- Holds a rubber safety edge along half of a mobile robot's end, right or left. The rubber must clip in and out by hand when damaged.
- Datum: x from the middle of the end, y outward from the skirt's face, z from the edge's middle height.
- Steel bar behind: face at y -1.5, M4 threads at x 27.5, 177.5 and 327.5, z 0, and a 9 mm hole for the rubber's lead at x 60, z 0. Button heads are 7.6 mm wide and 2.2 mm high.
- The body's corner is at x 357.6.
- Rubber foot: 13.8 mm wide, from y 4.6 to 6.45. Its neck is 12.5 mm wide, out to y 8.
- The rubber's lead leaves backward at x 60, in a 7 mm boot.
- The skirt, 1.5 mm sheet with its face at y 0, ends at z 7, but at the robot's rear it ends at z 18 from x 60 to 209. It must drop in behind this part.
- Dry halls, knocks from pallets.
- 1,200 a year, the same piece for both halves.

A constant section that grips a rubber foot calls for an extrusion. I use 6063-T6, sawn to 354 mm, drilled and anodised. That length stops 3 mm short of the corner and leaves 1 mm between the two halves.

The section is a channel 20 mm high with two lips. Inside it is 14 mm high, and 12.6 mm at the mouth, so the foot snaps behind the lips with 0.1 mm of play each side. The floor lies at y 2. A button head then ends at y 4.2, and the foot passes over it with 0.4 mm to spare.

The upper back corner is stepped 1.9 mm deep. Where the skirt reaches down to z 7, its lower edge stands in this step, hidden and held by the rail, and lifts out without touching the screws.

Three 4.5 mm holes take the M4 screws. Two 9 mm holes, each 59.5 mm from one end, pass the lead. Only one is used, but with both the same rail fits either half.

The model, in CadQuery:

```python
"""End rail. x is from the middle of its length, which lies 177.5 from the middle of the robot's end."""

import cadquery as cq

SKIN = 1.5
FREE = {3: 3.4, 4: 4.5, 5: 5.5, 6: 6.6, 8: 9, 10: 11, 12: 13.5}  # clearance holes
RAIL_FLOOR = 2
EDGE_LEAD_U = 60
LEAD_HOLE = 9
RAILS = {"End rail": (354, (-150, 0, 150)), "Corner rail": (178, (-55, 55)), "Side rail": (86, (-20, 20))}  # length, screws

OUTSIDE = cq.Workplane("XZ", origin=(0, -SKIN, 0))
RAIL_SECTION = [(-SKIN, -10), (8, -10), (8, -6.3), (6.5, -6.3), (6.5, -7), (RAIL_FLOOR, -7), (RAIL_FLOOR, 7), (6.5, 7), (6.5, 6.3), (8, 6.3), (8, 10), (0.4, 10), (0.4, 6), (-SKIN, 6)]
RAIL_LEADS = [s * (RAILS["End rail"][0] / 2 + 0.5 - EDGE_LEAD_U) for s in (1, -1)]
name = "End rail"
leads = RAIL_LEADS

long, screws = RAILS[name]
rail = (
    cq.Workplane("YZ")
    .polyline(RAIL_SECTION)
    .close()
    .extrude(long / 2, both=True)
    .copyWorkplane(OUTSIDE)
    .pushPoints([(u, 0) for u in screws])
    .hole(FREE[4])
)
if leads:
    rail = rail.copyWorkplane(OUTSIDE).pushPoints([(u, 0) for u in leads]).hole(LEAD_HOLE)

result = rail
```
